A robot vacuum cleaner can be charged through a barrel socket low in its curved rear wall. This part holds the socket. Datum: the socket's axis at the wall's outside; x along the wall, y up, z outward, in mm.

Requirements:
- The wall is 2.4 thick, R 159 outside, with a notch at least 20.3 wide, open below and closed at y 9.1. The floor pan's rim comes up to y −9.
- Socket: M8 x 1 neck 8 long, front flange 10 across and 2 thick, nut 13 across flats and 4 thick. Nothing may stand out more than 1 past the wall.
- Two bosses on the floor pan have their tops at y −6.5, at x ±14, z −14.3. They take 2.9 mm screws from above.
- The plug pushes and pulls with up to 20 N.
- 30,000 a year, from a mould without slides.

The socket has to sit back from the wall, so the holder is a 20 x 18 mm block with a recess 4 mm deep. The socket's 2 mm flange then ends 2 mm below the face. The recess floor is 2 mm thick; with the 4 mm nut that uses 6 of the neck's 8 mm.

A 1.8 mm flange spreads behind the wall on both sides and above, and closes the gap round the notch.

Two feet reach back to the bosses. A round screw hole across the feet would need a slide, so each has a slot that is open at its end and draws with the core. A 20 N push acts 5.4 mm above the feet, 54 N mm on each. On a root 8 wide and 2.3 thick that gives about 7 MPa, which is low for ABS. The part is moulded in black ABS.

The model, in CadQuery:

```python
"""Socket holder. Recessed plate for the charging socket; z points out of the body."""

import math
import cadquery as cq

DRAFT = 0.6  # degrees
CLEAR = 3.2
EAR = 2.2  # thickness of a screw ear
SIDES = (-1, 1)  # left, right
SOCKET_W = 20
SOCKET_H = 18
SOCKET_Z = 27.5
SOCKET_FACE_R, SOCKET_FOOT, SOCKET_FOOT_R = 159.3, 14, 145
POST_Z = 21  # top of the two bosses, above the room's floor


def tile(w, h, r):
    return cq.Sketch().rect(w, h).vertices().fillet(r)


def link(a, ra, b, rb):
    """Two circles, b straight below a, and the tangents between them."""
    lean = math.asin((rb - ra) / (a[1] - b[1]))
    c, s = math.cos(lean), math.sin(lean)
    return (
        cq.Workplane("XZ")
        .moveTo(a[0] - ra * c, a[1] + ra * s)
        .threePointArc((a[0], a[1] + ra), (a[0] + ra * c, a[1] + ra * s))
        .lineTo(b[0] + rb * c, b[1] + rb * s)
        .threePointArc((b[0], b[1] - rb), (b[0] - rb * c, b[1] + rb * s))
        .close()
    )


foot_y, foot_z = POST_Z - SOCKET_Z, SOCKET_FOOT_R - SOCKET_FACE_R

holder = cq.Workplane("XY", origin=(0, 0, -6)).placeSketch(tile(SOCKET_W, SOCKET_H, 0.8)).extrude(6, taper=DRAFT)

# flange behind the wall
flange = (
    cq.Workplane("XY", origin=(0, foot_y, -6))
    .box(2 * (SOCKET_FOOT + 4), SOCKET_H / 2 + 2 - foot_y, 1.8, centered=(True, False, False))
    .edges("|Z")
    .fillet(1)
)
recess = cq.Workplane("XY").placeSketch(tile(SOCKET_W - 3.6, SOCKET_H - 3.6, 1)).extrude(-4, taper=3)
opening = cq.Workplane("XY", origin=(0, 0, -6)).circle(8.2 / 2).extrude(2)
holder = holder.union(flange).cut(recess).cut(opening)

for s in SIDES:  # slotted feet
    foot = (
        cq.Workplane("XY", origin=(s * SOCKET_FOOT, foot_y + EAR / 2, -6))
        .rect(8, EAR + 2 * 0.07)
        .extrude(foot_z - 3.5 + 6, taper=DRAFT)
    )
    slot = link(
        (s * SOCKET_FOOT, foot_z), CLEAR / 2, (s * SOCKET_FOOT, foot_z - 8), CLEAR / 2 + 0.15
    ).extrude(10, both=True)
    holder = holder.union(foot).cut(slot)

result = holder
```
